Right-hand side wall of a 30 t flatbed transfer cart, under the deck's edge. Positions are along the cart from its middle (front negative), then above the floor, in mm.

- Runs from −2,385 to 2,385, up to the deck at 616. A safety scanner's light plane passes below, at 72.
- Three 100 mm cross beams end on it at −560, 0 and 560, over a flat whose underside is at 504.
- Battery trays, 528 wide, leave at 110 and 735, below that flat.
- Cabinet doorway: 780 × 290, centred at −630, 315.
- Lifting links swing out at ±1,180, through 200 mm beam mouths from 406 to 606.
- A grease gun must reach a bearing at −1,550, 200.
- Covers, cabinet, controls, nipples and vents bring their own hole patterns.
- Load feet of 74 kN may stand on the deck's edge above.
- 60 a year.

The openings leave little wall to carry the beam ends: a strip 112 mm high over the bays and 156 over the doorway, where a stop button's 70 mm hole cuts it to 86. A whole foot passing that hole gives 74 kN ÷ (86 × 12) = 72 MPa in plain shear, and bending adds to it. The necks, 76 mm between doorway and battery bay and 77 mm between the bays, have nothing under them, so they can't prop a foot. I estimate 135 MPa in the necks and 305 at the corners with four feet along the deck's two edges, so the wall is 12 mm S355. That corner figure needs a load test.

Large radii keep the corners down: R90 in the doorway, R30 in the bays. The bays are 548 wide, 10 mm clear of a tray on each side, and open at the bottom.

Everything is laser cut from one flat plate; M6 holes are tapped and nipple holes drilled. Windows 210 wide free the links, and a 110 × 60 slot admits the grease gun. There is also a 14 × 50 slot near the front. The lower edge never drops below 85, 13 above the light plane.

The model, in CadQuery:

```python
"""Service skirt."""

import cadquery as cq

DECK_L = 5000
DECK_Z = 630
DECK_T = 14  # a foot of 74 kN on 200 x 200, between the beams, stresses it to 300 MPa
UNDER = DECK_Z - DECK_T
OVERHANG = 15
END_Y = DECK_L / 2 - OVERHANG
SERVICE_T = 12
END_RETURN = 100
END_Z, SKIRT_LOW_Z, SKIRT_MID_Z = 120, 85, 130
SKIRT_EDGE = [(1080, SKIRT_MID_Z), (1300, SKIRT_LOW_Z), (2000, SKIRT_LOW_Z), (END_Y - END_RETURN, END_Z)]  # lower edge, from the middle out
LIFT_Y, LIFT_W, LIFT_Z = 1180, 210, 400  # lifting windows
GREASE_SLOT, GREASE_Z = (110, 60), 210
SIGHT_Y, SIGHT_Z, SIGHT_W, SIGHT_H = -2000, 225, 14, 50
AXLE_Y = -1550
HEAVY_R = 20
LIGHT = 100
LINTEL_T = 12
HIGH_Z = 555
CLEAR = {3: 3.4, 4: 4.5, 6: 6.6, 8: 9, 10: 11, 12: 13.5, 16: 18, 20: 22}
CELL = (110, 170, 330)
CELL_GAP = 1
IN_ROW = 3
CELL_PITCH = CELL[1] + CELL_GAP
TRAY_T = 4
WALL_PAD_T = 4
TRAY_IN_W = IN_ROW * CELL_PITCH - CELL_GAP + 2 * WALL_PAD_T
BAY_Y = (110, 735)
BAY_W, BAY_TOP = TRAY_IN_W + 2 * TRAY_T + 20, UNDER - LIGHT - LINTEL_T
HATCH_SCREWS = [(a * 290, z) for a in (-1, 1) for z in (205, 345, 485)]
GAS_D, GAS_Y, GAS_Z = 20, (280, 840), 590  # vent the pockets under the deck, over the cells
OPENING_R, DOORWAY_R = 30, 90  # the skirt bends with the frame, so its openings have large corners
CABINET_Y = -630
CABINET_Z = 315
CABINET_SCREWS = [(a, b * 170) for a in (-390, -200, 0, 200, 390) for b in (-1, 1)]
DOORWAY = (780, 290)
DOOR_SCREWS = [(a, b * 167) for a in (-310, -105, 105, 310) for b in (-1, 1)] + [(a * 416, b * 70) for a in (-1, 1) for b in (-1, 1)]
PILOT_HOLE = 22.5
SIDE_STOPS, ANTENNA_AT, CHARGE_AT, CHARGE_D = [(-2200, HIGH_Z), (-350, HIGH_Z)], (-240, HIGH_Z), (-450, HIGH_Z), 40
STOP_OPENING = 70
BULKHEAD_D = 10
SIDE_NIPPLES = [(-728, HIGH_Z), (-870, HIGH_Z)]  # for the inner bearings of the left and the right drive wheel


def both_ways(half):
    """An outline from its half at x > 0."""
    return half + [(-x, y) for x, y in half[::-1]]


def about(centre, points):
    return [(centre[0] + p[0], centre[1] + p[1]) for p in points]


def skirt_blank():
    top = [(SKIRT_EDGE[-1][0], UNDER), (LIFT_Y + LIFT_W / 2, UNDER), (LIFT_Y + LIFT_W / 2, LIFT_Z), (LIFT_Y - LIFT_W / 2, LIFT_Z), (LIFT_Y - LIFT_W / 2, UNDER)]
    return (
        cq.Workplane("XY")
        .polyline(both_ways(SKIRT_EDGE + top))
        .close()
        .extrude(SERVICE_T)
        .edges("|Z")
        .filter(lambda e: abs(e.Center().y - LIFT_Z) < 1)
        .fillet(HEAVY_R)
        # lets a grease gun reach the outer axle bearing
        .pushPoints([(AXLE_Y, GREASE_Z)])
        .slot2D(*GREASE_SLOT)
        .cutBlind(SERVICE_T)
        .pushPoints([(SIGHT_Y, SIGHT_Z)])
        .slot2D(SIGHT_H, SIGHT_W, 90)
        .cutBlind(SERVICE_T)
    )


HATCH_TAPS, DOOR_TAPS = [p for y in BAY_Y for p in about((y, 0), HATCH_SCREWS)], about((CABINET_Y, CABINET_Z), DOOR_SCREWS)
SKIRT_TAPS = HATCH_TAPS + DOOR_TAPS + about((CABINET_Y, CABINET_Z), CABINET_SCREWS)


def make_service_skirt():
    """Four feet of 74 kN along the deck's edges stress the necks beside its openings to 135 MPa, and their corners to 305."""
    bays = (
        cq.Workplane("XY")
        .pushPoints([(y, 0) for y in BAY_Y])
        .rect(BAY_W, 2 * BAY_TOP)
        .extrude(SERVICE_T)
        .edges("|Z")
        .fillet(OPENING_R)
    )
    doorway = (
        cq.Workplane("XY")
        .center(CABINET_Y, CABINET_Z)
        .rect(*DOORWAY)
        .extrude(SERVICE_T)
        .edges("|Z")
        .fillet(DOORWAY_R)
    )
    skirt = skirt_blank().cut(bays).cut(doorway)
    for d, places in (
        (GAS_D, [(y, GAS_Z) for y in GAS_Y]),
        (STOP_OPENING, SIDE_STOPS),
        (PILOT_HOLE, [ANTENNA_AT]),
        (CHARGE_D + 0.5, [CHARGE_AT]),
        (CLEAR[BULKHEAD_D], SIDE_NIPPLES),
        (6, SKIRT_TAPS),
    ):
        skirt = skirt.pushPoints(places).circle(d / 2).cutBlind(SERVICE_T)
    return skirt


result = make_service_skirt()
```
